A sliding jaw carries one finger of a pneumatic gripper and moves 2.1 mm outwards from closed. Positions are from the gripper's axis and mounting face, jaw closed.

- Guide in the housing: T-slot 14.4 mm wide from z = 21.5 to 27.5, then a 7 mm neck slot up to z = 33. The housing ends 26 mm from the axis.
- Drive: a T-hook 8 mm wide and 2.56 mm thick on a 4 mm web, with a 2.5 mm groove behind it. It leans inwards towards the front by 25 degrees; its outer face passes 15 mm from the axis at z = 19.2. It enters from the front and drives both ways.
- Front plate: underside z = 33, top z = 34, edge 13.1 mm from the axis.
- Finger: seat at z = 34.4, two M3 screws 17.4 and 25.4 mm out, each with a 5 mm locating sleeve 2.4 mm long.
- A 4 mm inductive switch 30 mm from the axis, behind the jaw, must see it open.
- Load 400 N outwards at z = 39. Greased, light oil and dust.
- 4,500 a year.

The jaw slides in its guide and on the hook at once, so both sets of faces must be hard and true. It is milled from 16MnCr5, tapped while soft, case-hardened with the screw holes stopped off, ground in guide and hook slot, and blackened. Carburised M3 threads would be brittle.

Shoulders 14 mm wide and 5.94 mm high hold it down; the 6.94 mm neck guides it sideways with 0.06 mm of play, half of which the housing's coat takes.

The inner end is cut at 25 degrees with a T-slot 2.6 mm deep. Its lips are 2.3 mm thick, which fits the groove behind the hook with 0.2 mm to spare. The neck starts 11 mm from the axis, so the slot is open from the front and the hook can drop in. Chamfers at its mouth lead the hook.

The top steps down to z = 32.8 and runs under the front plate, so the gap that opens there is covered. Sleeve seats are 1.3 mm deep. The outer end, at 29.1 mm, half covers the switch 0.9 mm off closed, and most of it when open.

The model, in CadQuery:

```python
"""Base jaw."""

import math
import cadquery as cq

COVER_T = 3
LEAD = 0.3                      # chamfer on the shoulders, the hook slot's mouth and the sleeve seats
PITCH = {2: 0.4, 2.5: 0.45, 3: 0.5, 4: 0.7, 5: 0.8}
TAP_DRILL = {d: round(d - p, 2) for d, p in PITCH.items()}
DRILL_POINT = 140
STROKE = 4.5
PLAY = 0.06                     # comes off the inner piece of a fit; the housing's coat takes 0.03 of it
BOSS_H = 1.4
LAND = 1
DISH = 0.6
GROOVE_W = 2.1
PISTON_H = BOSS_H + 2 * LAND + GROOVE_W
PISTON_Z = COVER_T + 1
HUB_Z = PISTON_Z + PISTON_H - DISH + STROKE
RUNOUT_W = 1
BORE_END = HUB_Z + RUNOUT_W
WALL_T = 4.6
WALL_END = BORE_END + WALL_T
SLOT_Z = 21.5
SLOT_H = 6
NECK_W = 7
JAW_W, JAW_END, JAW_TOP, JAW_CHAMFER = 14, 29.1, 34.4, 0.7
JAW_BOTTOM, SHOULDER_TOP = SLOT_Z + PLAY / 2, SLOT_Z + SLOT_H - PLAY / 2
JAW_START, NECK_START = 5.4, 11         # the neck leaves the hook's slot open from the front
STEP_X, STEP_Z = 13.4, 32.8     # the jaw's inner end runs under the front plate
HOOK_ANGLE = 25
HEAD_Z = WALL_END + 0.2
HOOK_R = 15                     # from the axis to the hook's outer face, at HEAD_Z
HOOK_W, HOOK_T, WEB_W, LIP_T = 8, 2.6, 4, 2.3    # slots and grooves let a 2.5 mm wheel in
HOOK_ROOM = 0.2                 # beside each face that carries nothing
SLOT_MOUTH = HOOK_R - (SHOULDER_TOP - HEAD_Z) * math.tan(math.radians(HOOK_ANGLE))      # the slot's floor, at the height of the shoulders
LIP_EDGE, LIP_TIP = (SLOT_MOUTH - depth / math.cos(math.radians(HOOK_ANGLE)) for depth in (HOOK_T, HOOK_T + LIP_T))
LIP_LEAD = 0.5                  # leads the jaw into its guide
VEE_DEPTH = 0.8                 # a vee across the slot's mouth chamfers lips and sides
VEE_X, VEE_Y = LIP_EDGE - LEAD + VEE_DEPTH, HOOK_W / 2 + HOOK_ROOM + LEAD - VEE_DEPTH
RAMP = cq.Plane(origin=(HOOK_R, 0, HEAD_Z), xDir=(0, 1, 0),
                normal=(-math.sin(math.radians(HOOK_ANGLE)), 0, math.cos(math.radians(HOOK_ANGLE))))
FINGER_HOLES = (17.4, 25.4)
SLEEVE_D = 5
SLEEVE_SEAT = 1.3
JAW_THREAD, JAW_THREAD_DEPTH = 3, 7.2


def point_height(d):
    return d / 2 / math.tan(math.radians(DRILL_POINT / 2))


def drilled(d, depth):
    """The room that a drill leaves under z = 0, with its point."""
    return (
        cq.Workplane("XZ")
        .polyline([(0, 0), (d / 2, 0), (d / 2, -depth), (0, -depth - point_height(d))])
        .close()
        .revolve(360, (0, 0), (0, 1))
    )


def tapped(d, depth):
    """The room of a blind metric thread under z = 0."""
    thread = cq.Workplane("XY").circle(d / 2).extrude(-depth)
    return drilled(TAP_DRILL[d], depth + 2 * PITCH[d]).union(thread)


neck, half = (NECK_W - PLAY) / 2, JAW_W / 2
jaw = (
    cq.Workplane("YZ")
    .workplane(offset=JAW_START)
    .polyline([(0, JAW_BOTTOM), (half - JAW_CHAMFER, JAW_BOTTOM), (half, JAW_BOTTOM + JAW_CHAMFER), (half, SHOULDER_TOP - LEAD),
               (half - LEAD, SHOULDER_TOP), (neck, SHOULDER_TOP), (neck, JAW_TOP), (0, JAW_TOP)])
    .mirrorY()
    .extrude(JAW_END - JAW_START)
)

# The neck steps down under the front plate and ends short of the lips
front = (
    cq.Workplane("XZ")
    .polyline([(0, SHOULDER_TOP - LIP_TIP - LIP_LEAD), (LIP_TIP + LIP_LEAD, SHOULDER_TOP), (NECK_START, SHOULDER_TOP),
               (NECK_START, STEP_Z), (STEP_X, STEP_Z), (STEP_X, JAW_TOP), (0, JAW_TOP)])
    .close()
    .extrude(JAW_W, both=True)
)
jaw = jaw.cut(front)

# Slanted inner end with the T-slot for the hook, and its lead-in
vee = (
    cq.Workplane("XY", origin=(VEE_X, 0, SHOULDER_TOP))
    .slot2D(2 * (VEE_Y + VEE_DEPTH), 2 * VEE_DEPTH, 90)
    .extrude(-0.9 * VEE_DEPTH, taper=45)
)
hook, web = HOOK_W / 2 + HOOK_ROOM, WEB_W / 2 + HOOK_ROOM
hook_slot = (
    cq.Workplane(RAMP)
    .polyline([(0, 0), (hook, 0), (hook, HOOK_T), (web, HOOK_T), (web, HOOK_T + LIP_T),
               (JAW_W, HOOK_T + LIP_T), (JAW_W, HOOK_T + LIP_T + JAW_W), (0, HOOK_T + LIP_T + JAW_W)])
    .mirrorY()
    .extrude(JAW_END, both=True)
)
jaw = jaw.cut(vee).cut(hook_slot)

jaw = (
    jaw.faces(">Z")
    .workplane(origin=(0, 0, JAW_TOP))
    .pushPoints([(x, 0) for x in FINGER_HOLES])
    .cskHole(SLEEVE_D, SLEEVE_D + 2 * LEAD, 90, depth=SLEEVE_SEAT)
)
for x in FINGER_HOLES:
    jaw = jaw.cut(tapped(JAW_THREAD, JAW_THREAD_DEPTH).translate((x, 0, JAW_TOP)))

result = jaw
```
